- Main plate of a carriage that runs along a beam at 660 mm/s and carries a lifting arm.
- Datum: centre of the guide block pattern; x along the beam, y up.
- Behind: ten flanged guide blocks at x = 0, ±128, ±256 and y = ±67.5. Steel bodies 93 mm long, 120 mm with wipers, 90 mm wide. Each has four M10 threads on 52 x 72 mm.
- In front: the arm's flange, 440 x 255 x 19.5 mm. M16 x 40 screws at x = ±198, y = 0 and ±102, and at x = 0, y = ±102. 8 mm dowels at (-198, -51) and (198, 51).
- On top, at y = 145: a drive plate with M10 screws at x = -270, -160, -50, 60 and 170, and 8 mm dowels at -215 and 225.
- Load from the arm: 7.4 kN down, 6 kN m nose-down.
- Wood dust; 60 a year.

Ten blocks share the load only if they are screwed to one flat face. This is therefore a single S235 plate, laser cut to 610 x 275 mm and ground on both faces to 24.5 mm. Its top edge is ground too, as the drive plate's seat.

At 610 mm it covers the blocks' steel bodies, which span 605 mm; only the end wipers stand out.

The arm's screws set the thickness. They reach 20.5 mm past the flange, so the threads get 1.3 diameters and the tips stay 4 mm short of the blocks. If the flange tips about its lower edge, each top screw is pulled with about 7 kN, little for an M16.

The 40 block screws are sunk 11 mm in counterbores, so their heads stay below the face on which the flange lies. The arm's threads fall between them. Dowel holes are reamed, so arm and drive return to the same place after service.

The model, in CadQuery:

```python
"""Carriage plate."""

import cadquery as cq

PITCH = {3: 0.5, 4: 0.7, 5: 0.8, 6: 1, 8: 1.25, 10: 1.5, 12: 1.75, 16: 2, 20: 2.5, 25: 1.5}
TAP_DRILL = {3: 2.5, 4: 3.3, 5: 4.2, 6: 5, 8: 6.8, 10: 8.5, 12: 10.2, 16: 14, 20: 17.5, 25: 23.5}
DOWEL, DOWEL_DEPTH, REAM_STOCK = (8, 40), 21, 0.25  # two locate each main bolted joint


def grid(dx, dy, x=0, y=0):
    """The corners of a rectangle dx by dy about (x, y)."""
    return [(x + a * dx / 2, y + b * dy / 2) for a in (-1, 1) for b in (-1, 1)]


def row(pitch, count, middle=0):
    return [middle + pitch * (k - (count - 1) / 2) for k in range(count)]


BEAM_Z = 2290
X_RAIL_Z = row(135, 2, BEAM_Z)
RAIL_30 = dict(w=28, h=26, waist=20.5, pitch=80, hole=9, head=14, sink=12, top=42, gap=6, wide=90, body=58, flange=16, long=120, steel=93, holes=grid(52, 72), thread=10)
CARRIAGE_W = 610
CARRIAGE_Z = (2160, 2435)
CARRIAGE_T = 24.5
X_BLOCKS = [(x, z - BEAM_Z) for x in row(128, 5) for z in X_RAIL_Z]
X_BLOCK_SCREWS = [(x + a, z + b) for x, z in X_BLOCKS for a, b in RAIL_30["holes"]]
TOP_SCREWS, TOP_DOWELS = row(110, 5, -50), (-215, 225)
ARM_BOLTS = [(x, z) for x in row(396, 2) for z in row(102, 3)] + [(0, z) for z in row(204, 2)]
ARM_DOWELS = [(-198, -51), (198, 51)]
CARRIAGE_TOOLING = grid(260, 160)


def dowel_hole():
    """Blind, down -Y from the origin; the reamer stops short of the drill's point."""
    core, drilled = DOWEL[0] - REAM_STOCK, DOWEL_DEPTH + 0.5
    return (
        cq.Workplane("XY")
        .polyline([
            (0, 0),
            (DOWEL[0] / 2, 0),
            (DOWEL[0] / 2, -DOWEL_DEPTH),
            (core / 2, -DOWEL_DEPTH),
            (core / 2, -drilled),
            (0, -drilled - 0.3 * core),
        ])
        .close()
        .revolve(360, (0, 0, 0), (0, 1, 0))
    )


bottom, top = (z - BEAM_Z for z in CARRIAGE_Z)
front_face = cq.Workplane("XY", origin=(0, 0, CARRIAGE_T))
top_edge = cq.Workplane(cq.Plane(origin=(0, top, CARRIAGE_T / 2), xDir=(1, 0, 0), normal=(0, 1, 0)))

piece = (
    cq.Workplane("XY")
    .center(0, (bottom + top) / 2)
    .rect(CARRIAGE_W, top - bottom)
    .extrude(CARRIAGE_T)
    .edges("|Z")
    .fillet(3)
)

# fitted bores through the piece, with a lead-in at both mouths
piece = (
    piece.copyWorkplane(front_face)
    .pushPoints(ARM_DOWELS)
    .hole(DOWEL[0])
    .edges("%CIRCLE")
    .filter(lambda e: abs(e.radius() - DOWEL[0] / 2) < 1e-4)
    .chamfer(0.5)
)

piece = (
    piece.copyWorkplane(front_face)
    .pushPoints(ARM_BOLTS)
    .hole(16)
    .pushPoints(CARRIAGE_TOOLING)
    .hole(6.6)
    .pushPoints(X_BLOCK_SCREWS)  # size 30 flanged blocks: M10 on 52 x 72
    .cboreHole(11, 18, 11)
)

# blind threads, drilled three pitches deeper
piece = (
    piece.copyWorkplane(top_edge)
    .pushPoints([(x, 0) for x in TOP_SCREWS])
    .hole(10, 20)
    .pushPoints([(x, 0) for x in TOP_SCREWS])
    .hole(TAP_DRILL[10], 20 + 3 * PITCH[10])
)

for x in TOP_DOWELS:
    piece = piece.cut(dowel_hole().translate((x, top, CARRIAGE_T / 2)))

result = piece
```
